- Housing front for a large touch display on a driverless truck, 150 a year.
- Datum: the seat it stands on, the centreline, and the front of a flat metal back plate.
- Back plate: 768 mm wide, shoulders 547 mm up, crowned to 583 mm. It carries all devices and has fixings at ±320 mm, 24 and 496 mm up.
- Display: body 712 × 420 mm, reaching 73 mm forward; glass 687 × 395 mm to 75 mm; centre 249 mm up.
- Camera: rounded front 123 × 47 mm, centre 524 mm up.
- Emergency stop on each side: 22 mm neck, 27 mm in front of the back plate, 338 mm up. Its own bracket takes the blow.
- Cables: 38 mm way through the bottom, 28 mm in front of the back plate.
- Wiped with cleaner, brushed by passing goods.

A wide, shallow tray in small numbers suits vacuum forming: one tool, and the openings are routed afterwards. I use ABS with a 3 mm wall.

The tray is 76 mm deep, so its face ends 1 mm in front of the glass and guards it. The walls lean in 3 degrees to leave the tool, and the front edge has a 10 mm radius, which helps the sheet to flow and softens knocks.

The display window is 688 × 396 mm, leaving 0.5 mm round the glass. The camera's slot is 124 × 48 mm. A groove of 2 × 0.6 mm across the face parts the two areas and leaves 2.4 mm of wall.

Each side has a 22.3 mm hole for a stop, drilled square to the leaning wall, and the bottom has the 38 mm cable way. The rim is trimmed 0.3 mm short of the back plate, so the fixings pull on the bosses bonded inside and not on the thin edge.

The part in CadQuery (millimetres):

```python
"""Screen shell.

x runs across from the centreline, y up from the ground, with the seat at y = 1259, and z forward from the front of the back plate.
"""

import math
import cadquery as cq

WAY_D = 38
HOOD_TOP = 1255
HOOD_T = 4
SEAT_T = 8
TRAY_DRAFT = 3
SCREEN_X, SCREEN_DEEP, SCREEN_Y, SCREEN_T, SCREEN_EDGE_R = 1054, 76, 384, 3, 10
SCREEN_LOW = HOOD_TOP - HOOD_T + SEAT_T
SCREEN_SHOULDER, SCREEN_PEAK, SCREEN_CROWN_R, SCREEN_CORNER_R = 1806, 1866, 1950, 60
WINDOW, WINDOW_Z, WINDOW_R = (688, 396), 1508, 4
CAMERA, CAMERA_Z = (124, 48), 1783
SEAM, SEAM_Z = (730, 2, 0.6), 1740  # between the display's frame and the camera's brow
BUTTON_Z, BUTTON_UP, BUTTON_HOLE = 1597, 27, 22.3
LOOM_X = 1082
SIDES = (-1, 1)


def tan(angle):
    return math.tan(math.radians(angle))


def rounded(corners):
    """Lines and tangent arcs round the corners (u, v, radius)."""
    points = [cq.Vector(u, v) for u, v, _ in corners]
    outline = cq.Workplane("XY")
    for k, (_, _, radius) in enumerate(corners):
        here = points[k]
        back = (points[k - 1] - here).normalized()
        on = (points[(k + 1) % len(points)] - here).normalized()
        half = back.getAngle(on) / 2
        reach = radius / math.tan(half)
        start, end = here + back * reach, here + on * reach
        middle = here + (back + on).normalized() * (radius / math.sin(half) - radius)
        outline = outline.lineTo(start.x, start.y) if k else outline.moveTo(start.x, start.y)
        outline = outline.threePointArc((middle.x, middle.y), (end.x, end.y))
    return outline.close().val()


def tray_body(corners, deep, edge_r, wall=0.0, past=0.0):
    """A drafted tray on z = 0 with a round edge, or the room a wall inside it, which runs past the rim."""
    rim = rounded(corners)
    inward = wall / math.cos(math.radians(TRAY_DRAFT)) - past * tan(TRAY_DRAFT)
    foot = rim.offset2D(-inward) if inward else [rim]
    return (
        cq.Workplane("XY")
        .newObject(foot)
        .toPending()
        .extrude(deep - wall + past, taper=TRAY_DRAFT)
        .edges(">Z")
        .fillet(edge_r - wall)
        .translate((0, 0, -past))
    )


SCREEN_EDGE = [
    (SCREEN_Y, SCREEN_LOW, 16),
    (SCREEN_Y, SCREEN_SHOULDER, SCREEN_CORNER_R),
    (0, SCREEN_PEAK, SCREEN_CROWN_R),
    (-SCREEN_Y, SCREEN_SHOULDER, SCREEN_CORNER_R),
    (-SCREEN_Y, SCREEN_LOW, 16),
]
BUTTON_SEATS = [
    cq.Plane(
        origin=(s * (SCREEN_Y - BUTTON_UP * tan(TRAY_DRAFT)), BUTTON_Z, BUTTON_UP),
        xDir=(0, 1, 0),
        normal=(s, 0, tan(TRAY_DRAFT)),
    )
    for s in SIDES
]
LOOM_SEAT = (0, SCREEN_LOW + (LOOM_X - SCREEN_X) * tan(TRAY_DRAFT), LOOM_X - SCREEN_X)

shell = tray_body(SCREEN_EDGE, SCREEN_DEEP, SCREEN_EDGE_R).cut(
    tray_body(SCREEN_EDGE, SCREEN_DEEP, SCREEN_EDGE_R, SCREEN_T, 1)
)

# the bosses bear on the back, and the rim stands clear of it
shell = shell.cut(
    cq.Workplane("XY", origin=(0, WINDOW_Z, 0.3)).rect(3 * SCREEN_Y, 3 * SCREEN_Y).extrude(-5)
)

window = (
    cq.Workplane("XY", origin=(0, WINDOW_Z, SCREEN_DEEP))
    .rect(*WINDOW)
    .extrude(-SCREEN_T)
    .edges("|Z")
    .fillet(WINDOW_R)
)
camera = cq.Workplane("XY", origin=(0, CAMERA_Z, SCREEN_DEEP)).slot2D(*CAMERA).extrude(-SCREEN_T)
seam = cq.Workplane("XY", origin=(0, SEAM_Z, SCREEN_DEEP)).slot2D(*SEAM[:2]).extrude(-SEAM[2])
shell = shell.cut(window).cut(camera).cut(seam)

for seat in BUTTON_SEATS:
    shell = shell.cut(cq.Workplane(seat).circle(BUTTON_HOLE / 2).extrude(2 * SCREEN_T, both=True))
shell = shell.cut(
    cq.Workplane("XZ", origin=LOOM_SEAT).circle(WAY_D / 2).extrude(2 * SCREEN_T, both=True)
)

result = shell
```
